This part holds a 20 mm bore bearing on the rear end of a motor spindle's shaft, and is the last turning piece there. Measured rearward from the bearing's face, the M20 x 1 thread ends at 14.5 mm, the surrounding housing rises to 8 mm, and a fixed cover leaves a space 36 mm across and 16 mm long. The inner ring's shoulder is 27 mm across and pushes with 100 N from preload springs. With the cover off, a fitter must be able to tighten and lock the nut, and also correct the rotor's balance here after it has run at 25,000 rpm. The yearly need is 200.

Locking has to be done from the side, above the housing. That sets the width: at 14 mm, two opposed M4 set screws sit 10.5 mm from the bearing, and their threads clear the housing's edge by 0.5 mm.

The rear face does two jobs. Two 3 mm holes on a 26 mm circle take a pin spanner. Between them are four M3 threads, 3.2 mm deep, where small set screws go in as balance weights, so nothing has to be drilled away on a finished spindle.

The outside is 32 mm, 2 mm clear of the cover. The bearing end tapers to 26 mm and stays on the inner ring's shoulder. I turn it from 42CrMo4 bar, drill it and blacken it.

CAD program (CadQuery, mm):

```python
"""Rear nut."""

from math import cos, radians, sin, tan
import cadquery as cq

m3_d, m3_pitch, m3_core = 3, 0.5, 2.5
m4_d = 4
drill_point = 140
lead_in = 0.5
bearing_bore = 20  # 7004, its outer ring's high shoulder toward the springs
nut_thread = bearing_bore
nut_d = 32
nut_w = 14
pin_circle_d = 26
pin_d = 3
pin_angles = (90, 270)
trim_angles = (45, 135, 225, 315)  # its locking screws stand clear of the housing
trim_depth = 3.2  # M3 threads for the screws that trim the balance
nut_pin_depth = 4
nut_screw_z = 3.5


def polar(r, angle):
    return r * cos(radians(angle)), r * sin(radians(angle))


def turned(profile):
    """A solid of revolution about Z from the (radius, z) corners of its half section."""
    return cq.Workplane("XZ").polyline(profile).close().revolve(360, (0, 0), (0, 1))


def point_length(d, angle=drill_point):
    return d / 2 / tan(radians(angle / 2))


def drilled(d, depth):
    """The room of a blind drilled hole, from z = 0 up."""
    return turned([(0, 0), (d / 2, 0), (d / 2, depth), (0, depth + point_length(d))])


def tapped(d, pitch, core, depth):
    """The room of a blind tapped hole, from z = 0 up."""
    deep = depth + 2 * pitch
    return turned([
        (0, 0),
        (d / 2, 0),
        (d / 2, depth),
        (core / 2, depth),
        (core / 2, deep),
        (0, deep + point_length(core)),
    ])


# z = 0 is the spanner's side, z = w bears on the inner ring.
piece = turned([
    (nut_thread / 2, 0),
    (nut_d / 2 - lead_in, 0),
    (nut_d / 2, lead_in),
    (nut_d / 2, nut_w - 1),
    (pin_circle_d / 2, nut_w),
    (nut_thread / 2, nut_w),
])

pin_hole = drilled(pin_d, nut_pin_depth)
trim_hole = tapped(m3_d, m3_pitch, m3_core, trim_depth)
for angles, hole in ((pin_angles, pin_hole), (trim_angles, trim_hole)):
    for angle in angles:
        piece = piece.cut(hole.translate((*polar(pin_circle_d / 2, angle), 0)))

screws = cq.Workplane("YZ", origin=(0, 0, nut_screw_z)).circle(m4_d / 2).extrude(nut_d, both=True)

result = piece.cut(screws)
```
